This holder carries the electrode cap on the moving arm of a spot welding gun and leads current and water to it. It sits in a 28.575 mm bore, 50 mm deep to the start of its 118-degree drill point, with a 24 mm water chamber behind it that an O-ring of 19 x 2.5 mm must close. From the bore's mouth, the cap's working face is centred 180.9 mm out and 21.7 mm aside, with its axis turned 36 degrees. The cap is 20 mm long on a 12 mm taper of 1:10. An M8 key screw enters 38 mm inside the mouth, from the side toward which the cap is offset. A 24 mm split cotter, 22 mm inside the mouth, clamps the holder in the bore. The cap pushes back with 3,300 N along its axis, at up to 17 kA. Water, 2 l/min, goes out through a 6 mm hose inside the holder and returns round it. Yearly need: 60.

Current asks for copper and the bent lever asks for strength, so I use CuCr1Zr: bent while solution treated, then aged to yield at 270 MPa or more.

The lever grows from the bend toward the arm, so the section does too, from 17 mm at the bend to 28.6 mm at the mouth. The worst section, near 23 mm, sees 137 MPa of bending and 7 MPa of compression.

The bar is gun-drilled 7.6 mm before bending, which leaves 17 mm2 round the hose for the returning water. A bend radius of 46 mm stretches the outside of the 17 mm bend by 8.5 / 46 = 18%, which the soft alloy takes without cracks.

Inside the arm, a shoulder bears on the end of the bore and takes the push. A spigot beyond it carries the O-ring in the chamber. The keyway, 8.1 x 12 mm, sets the angle.

The model, in build123d:

```python
"""Moving holder."""

from math import radians, tan
from build123d import *

SLIP, LEAD = 0.05, 0.5  # half the gap drawn between the shoulder and the bore's end, lead-in chamfer
DRILL_POINT = 118
SEAT_D, SEAT_DEPTH = 28.575, 50  # holder barrel of 1-1/8 in
RETURN_D = 24
KEY_BACK = 38
KEYWAY_W = 8.1
KEYWAY_L = 12
KEYWAY_DEPTH = 3
HOOK_ANGLE, HOOK_REACH, HOOK_LEG = 54, 151, 37  # the holder's slant, its length to the bend and on to the weld
HOLDER_WALL, HOLDER_NECK, HOLDER_PLAY = 10.5, 17, 0.075
HOLDER_BEND_R = 46  # stretches the outside of the bend by 18%
HOLDER_BORE = SEAT_D - 2 * HOLDER_WALL
HOLDER_RING, HOLDER_RING_BACK, HOLDER_CONE_START, SPIGOT_L = (19, 2.5), 4.5, 4, 11
HOLDER_END, SPIGOT_D = SEAT_DEPTH + SPIGOT_L, RETURN_D - HOLDER_PLAY
CAP_L = 20
CAP_TAPER_D = 12
CAP_TAPER = 0.1
CAP_GRIP = 8
CAP_GAP = 1
SQUEEZE, GROOVE_ROOM = 0.85, 1.35  # depth and width of an O-ring's groove, in cords


def on(place, x, y=0.0, z=0.0):
    """A point of that place."""
    return tuple((place * Pos(x, y, z)).position)


UP = (0, 0, 1)
ALONG_X = Location(Plane.YZ)  # lays a turned piece along x
MOVING_HOLDER = (HOOK_REACH, 90 - HOOK_ANGLE, HOOK_LEG)


def outline(corners, plane=Plane.XY):
    """A sketch through corners (x, y), or (x, y, radius) where they are rounded."""
    with BuildSketch(plane) as sketch:
        Polygon(*[c[:2] for c in corners], align=None)
        for x, y, r in (c for c in corners if len(c) == 3):
            fillet(sketch.vertices().sort_by_distance((x, y, 0))[0], r)
    return sketch.sketch


def half_section(corners, plane=Plane.XY):
    """The sketch of a turned shape about the plane's z: corners (diameter, z), or (diameter, z, chamfer)."""
    points = []
    for before, corner, after in zip(corners[-1:] + corners, corners, corners[1:] + corners[:1]):
        here = Vector(corner[0] / 2, corner[1])
        if len(corner) == 3:
            points += [here + (Vector(c[0] / 2, c[1]) - here).normalized() * corner[2] for c in (before, after)]
        else:
            points.append(here)
    return outline([(p.X, p.Y) for p in points], Plane(plane.origin, plane.x_dir, -plane.y_dir))


def turn(corners, plane=Plane.XY, mode=Mode.ADD):
    revolve(half_section(corners, plane), Axis(plane.origin, plane.z_dir), mode=mode)


def point_of(d):
    return d / 2 / tan(radians(DRILL_POINT / 2))


def swept(path, d, bore=0):
    with BuildPart() as part:
        with BuildSketch(Plane(path @ 0, x_dir=UP, z_dir=path % 0)):
            Circle(d / 2)
            if bore:
                Circle(bore / 2, mode=Mode.SUBTRACT)
        sweep(path=path)
    return part.part


def bent_line(points, radii):
    """A line through the points, with its corners rounded."""
    with BuildLine() as line:
        FilletPolyline(*points, radius=radii)
    return line.wire()


def weld_place(holder):
    """The cap's face, with x along the holder's last leg."""
    reach, angle, leg = holder
    return Pos(reach, 0) * Rot(0, 0, angle) * Pos(leg, 0)


def bend_tangent(holder):
    return HOLDER_BEND_R * tan(radians(holder[1] / 2))


def holder_line(holder, start, short):
    return bent_line([(start, 0), (holder[0], 0), on(weld_place(holder), -short)[:2]], [HOLDER_BEND_R])


HOLDER_GROOVE_D = RETURN_D - 2 * SQUEEZE * HOLDER_RING[1]
shape = MOVING_HOLDER
bend_d = HOLDER_NECK
room = 2 * SLIP

reach, angle, leg = shape
seat, straight, shoulder = SEAT_D - HOLDER_PLAY, reach - bend_tangent(shape), -CAP_L - CAP_GAP
cone = [(SEAT_D, HOLDER_CONE_START)] if bend_d < SEAT_D else []
seat_end = [(d, room - SEAT_DEPTH - point_of(SEAT_D - d)) for d in (SPIGOT_D, seat - 2)]
tip = Plane(weld_place(shape) * ALONG_X)
with BuildPart() as part:
    turn([(0, -HOLDER_END), (SPIGOT_D, -HOLDER_END, 2 * LEAD), *seat_end, (seat, seat_end[1][1] + 1), (seat, 1), (SEAT_D, 1), *cone, (bend_d, straight), (0, straight)], Plane.YZ)
    turn([(d, -HOLDER_END + HOLDER_RING_BACK + s * GROOVE_ROOM * HOLDER_RING[1] / 2) for d, s in ((HOLDER_GROOVE_D, -1), (SEAT_D + 1, -1), (SEAT_D + 1, 1), (HOLDER_GROOVE_D, 1))], Plane.YZ, Mode.SUBTRACT)
    with BuildSketch(Plane.YZ.offset(straight)):
        Circle(bend_d / 2)
    revolve(axis=Axis((straight, HOLDER_BEND_R, 0), UP), revolution_arc=angle)
    turn([(0, bend_tangent(shape) - leg), (bend_d, bend_tangent(shape) - leg), (HOLDER_NECK, shoulder), (CAP_TAPER_D + CAP_TAPER * CAP_GAP, shoulder), (CAP_TAPER_D - CAP_TAPER * CAP_GRIP, CAP_GRIP - CAP_L, LEAD), (0, CAP_GRIP - CAP_L)], tip)
    add(swept(holder_line(shape, -HOLDER_END - 1, 0), HOLDER_BORE), mode=Mode.SUBTRACT)
    with BuildSketch(Plane.XZ.offset(KEYWAY_DEPTH - SEAT_D / 2)):
        with Locations((-KEY_BACK, 0)):
            SlotOverall(KEYWAY_L, KEYWAY_W)
    extrude(amount=-2 * KEYWAY_DEPTH, mode=Mode.SUBTRACT)

result = part.part
```
